At each end of its stroke, a pneumatic piston runs against the cylinder's cover. An elastic piece on the piston must soften the blow.

1. It sits on a neck 4 mm across and 2 mm long, between the piston's end face, 12.4 mm across with two flats 11 mm apart, and a solid 5.4 mm button, and must go on over that button.
2. The cover's face is flat, with a central air hole of 6 mm that widens to 6.6 mm at the mouth. The button enters the hole.
3. Worst force at the stop: 285 N, from air thrust and the slider's pull together.
4. The piston must start again from rest with 0.16 MPa, although the air arrives only through that hole.
5. Speed up to 500 mm/s; greased surroundings; -10 to 60 °C; 40,000 pieces a year.

The piece has to stretch from 4 to 5.4 mm, or 35 %, to pass the button and then close on the neck. TPU does that, resists grease and can be injection moulded.

It is a ring 12 mm across, backed by the piston's face but for 0.5 mm at each flat, and 2 mm thick to fill the neck. About 60 mm² touches the cover, so 285 N causes roughly 4.5 MPa.

A plain face would seal round the air hole. Air at 0.16 MPa would then press on little more than the hole's area and give about 5 N, too little for a dependable start. Four radial grooves, 1.5 mm wide and 0.5 mm deep, lead the air from the hole to the rim, so the whole piston is loaded. They are formed by the mould and leave 1.5 mm of material beneath.

The model, in CadQuery:

```python
"""Bumper. The face that strikes the cover looks to +z."""

import cadquery as cq

NECK_D = 4
BUMPER_D, BUMPER_T = 12, 2
VENTS, VENT_W, VENT_DEPTH = 4, 1.5, 0.5  # let air past the seated bumper

vents = (
    cq.Sketch()
    .parray(BUMPER_D / 2, 180 / VENTS, 360, VENTS)
    .rect(BUMPER_D, VENT_W)
    .reset()
    .clean()
)

bumper = (
    cq.Workplane("XY")
    .circle(BUMPER_D / 2)
    .circle(NECK_D / 2)
    .extrude(BUMPER_T)
    .faces(">Z")
    .workplane()
    .placeSketch(vents)
    .cutBlind(-VENT_DEPTH)
)

result = bumper
```
